The hand squeezes this lever, with up to 250 N, to close and lock a pair of pliers. Its datum is the 4.9 mm rivet that joins it to the moving jaw, which is 8 mm thick there; x points toward the opposite handle and y toward the jaws.

A 4 mm thick locking link hangs on a 4.9 mm rivet at (12.5, -27.5), and a 4 mm release lever on a 2.9 mm rivet at (10.5, -47). Jaw and link rivets each carry 3,050 N. The lever's back must come to rest at (-0.5, -99), and the link's nose, coined to a land 1.6 mm wide, needs a stop 14 mm from the link's rivet, on the side away from the opposite handle. When closed, that handle's front lies at x = 23 or more below y = -30. Use is bare-handed and damp, at 50,000 tools a year.

Link and lever have to work inside the grip, so the handle is a channel, open toward the other handle. Pressed from 2 mm 16MnCr5 strip it is light and cheap at this volume; it is then case hardened and plated.

The widths follow the pieces inside. The fork is 8.4 mm inside for the jaw, and a sloped step brings it down to 4.4 mm at link and lever, so these stay upright. Toward the tail it widens again to 12.4 mm outside, which spreads the squeeze over the fingers. At the fork the floor is cut back, so that the jaw can swing between two ears.

The floor is also a stop: the lever's back lies on it, and the link's nose lands on it to end the opening. Each main rivet bears on two 2 mm walls: 3,050 / (2 x 2 x 5) = 152 MPa. The whole handle is about 120 mm long.

The part in CadQuery (millimetres):

```python
"""Moving handle."""

import cadquery as cq

ORIGIN = cq.Vector(0, 0)
B = cq.Vector(-30, 2)  # moving handle on moving jaw, this part's origin; B, C and R are given from the jaw's own pivot
C = cq.Vector(-17.5, -25.5)  # link in moving handle, 1 mm past dead centre when locked
R = cq.Vector(-19.5, -45)  # release lever in moving handle
SHEET = 2
PLATE = 4
MOVING_JAW_T = 8
SIDE_PLAY = 0.4
WIDE = MOVING_JAW_T + SIDE_PLAY + 2 * SHEET  # fixed handle, fork and grip
NARROW = PLATE + SIDE_PLAY + 2 * SHEET  # moving handle at link and lever
BACK_R = 4  # outside both channels; where they are wide, the floor's flat is wider than link and lever
JAW_RIVET, LINK_RIVET, LEVER_RIVET = (5, 8, 2.5, WIDE), (5, 7, 2.2, NARROW), (3, 4.5, 1.5, NARROW)
MOVING_FORM = [(-15.4, 20, 0), (-0.3, -43, 70), (-3.5, -125, 0), (35, -125, 0), (35, 20, 0)]
MOVING_WALL = [(-12, -11.5, 0), (-6.5, -7.5, 1), (-7, 7, 6.5), (4.7, 7, 6.5), (18.7, -29.5, 30), (11.3, -62, 100),
               (3.5, -111, 8), (-12, -113.5, 0)]
MOVING_PLAN = [(WIDE / 2, 30, 0), (WIDE / 2, -8.5, 5), (NARROW / 2, -11.5, 3), (NARROW / 2, -55, 40), (WIDE / 2, -75, 40), (WIDE / 2, -135, 0)]
EARS_Y = -6.8  # from here up the fork's ears are flat to their edges; at wide settings the opening ends with their roots on the jaw


def outline(corners, inset=0):
    face = cq.Face.makeFromWires(cq.Wire.makePolygon([cq.Vector(x, y) for x, y, _ in corners], close=True))
    for x, y, r in corners:
        if r:
            corner = min(face.Vertices(), key=lambda v: (v.Center() - cq.Vector(x, y)).Length)
            face = face.fillet2D(r, [corner])
    wire = face.outerWire()
    return wire.offset2D(-inset, "intersection")[0] if inset else wire


def slab(corners, thickness=40, inset=0):
    return (
        cq.Workplane("XY")
        .add(outline(corners, inset))
        .toPending()
        .extrude(thickness)
        .translate((0, 0, -thickness / 2))
    )


def through(body, holes):
    for centre, d in holes:
        body = body.cut(cq.Workplane("XY", origin=(centre.x, centre.y, -20)).circle(d / 2).extrude(40))
    return body


MOVING_HANDLE_HOLES = [(ORIGIN, JAW_RIVET[0]), (C - B, LINK_RIVET[0]), (R - B, LEVER_RIVET[0])]


def moving_form(inset):
    """The moving handle's outside (inset = 0) or its room (inset = SHEET)."""
    plan = MOVING_PLAN + [(-z, y, r) for z, y, r in reversed(MOVING_PLAN)]
    side_view = slab(MOVING_FORM, 80, inset)
    back_view = slab(plan, 80, inset).rotate((0, 0, 0), (0, 1, 0), 90)
    ears = cq.Workplane("XY", origin=(0, EARS_Y, 0)).box(40, 20, WIDE - 2 * inset, centered=(True, False, True))
    return (
        side_view.intersect(back_view)
        .edges()
        .filter(lambda e: e.BoundingBox().xmax < 5 and e.BoundingBox().ylen > 0.6 and abs(e.Center().z) > 1)
        .fillet(BACK_R - inset)
        .union(ears)
    )


handle = moving_form(0).cut(moving_form(SHEET)).intersect(slab(MOVING_WALL))
handle = through(handle, MOVING_HANDLE_HOLES)

result = handle
```
